We need 600 panes a year, two for each delivery robot. Each hides an infrared depth camera behind the robot's painted steel wall and keeps dust and fingers off it.

Take the middle of the wall's opening as datum. The opening is 82 mm wide and 31 mm high in 1.2 mm sheet, and the pane goes behind it. The camera's face will be set 2 mm behind whatever thickness you choose. Its bracket crosses 24 mm above the datum, so stay below that. The wall is flat for at least 55 mm to either side.

The camera must see through the pane in infrared, but people shouldn't see the camera. Expect wiping, and a thumb pressing inward with 30 N. No screws may show outside.

Infrared must pass and visible light mostly not, which points to black infrared-passing acrylic. It comes as flat sheet and is laser cut, with no tool to pay for.

With no screws allowed to show, the pane is bonded to the back of the wall. I let it overlap the opening by 6 mm on every side, so it measures 94 × 43 mm. The bond then covers 94 × 43 − 82 × 31 = 1,500 mm², and a 30 N thumb loads it with only 0.02 MPa on average. The top edge comes 21.5 mm above the middle, 2.5 mm below the bracket.

The sheet is 2 mm thick. The corners have a 2 mm radius. There are no holes or steps, so either face can go outward and the pane fits both ways up.

The model, in build123d:

```python
"""Camera window. Black acrylic that passes infrared, bonded behind its opening."""

from build123d import *

WINDOW_W = 82
WINDOW_H = 31
PANE_T = 2
PANE_LAP = 6


def level(z):
    """The plane (x, y) at z; it extrudes up."""
    return Plane.XY.offset(z)


def rects(plane, w, h, at=((0, 0),), r=0):
    with BuildSketch(plane) as s:
        with Locations(*at):
            RectangleRounded(w, h, r) if r else Rectangle(w, h)
    return s.sketch


with BuildPart() as p:
    extrude(rects(level(0), WINDOW_W + 2 * PANE_LAP, WINDOW_H + 2 * PANE_LAP, r=2), PANE_T)

result = p.part
```
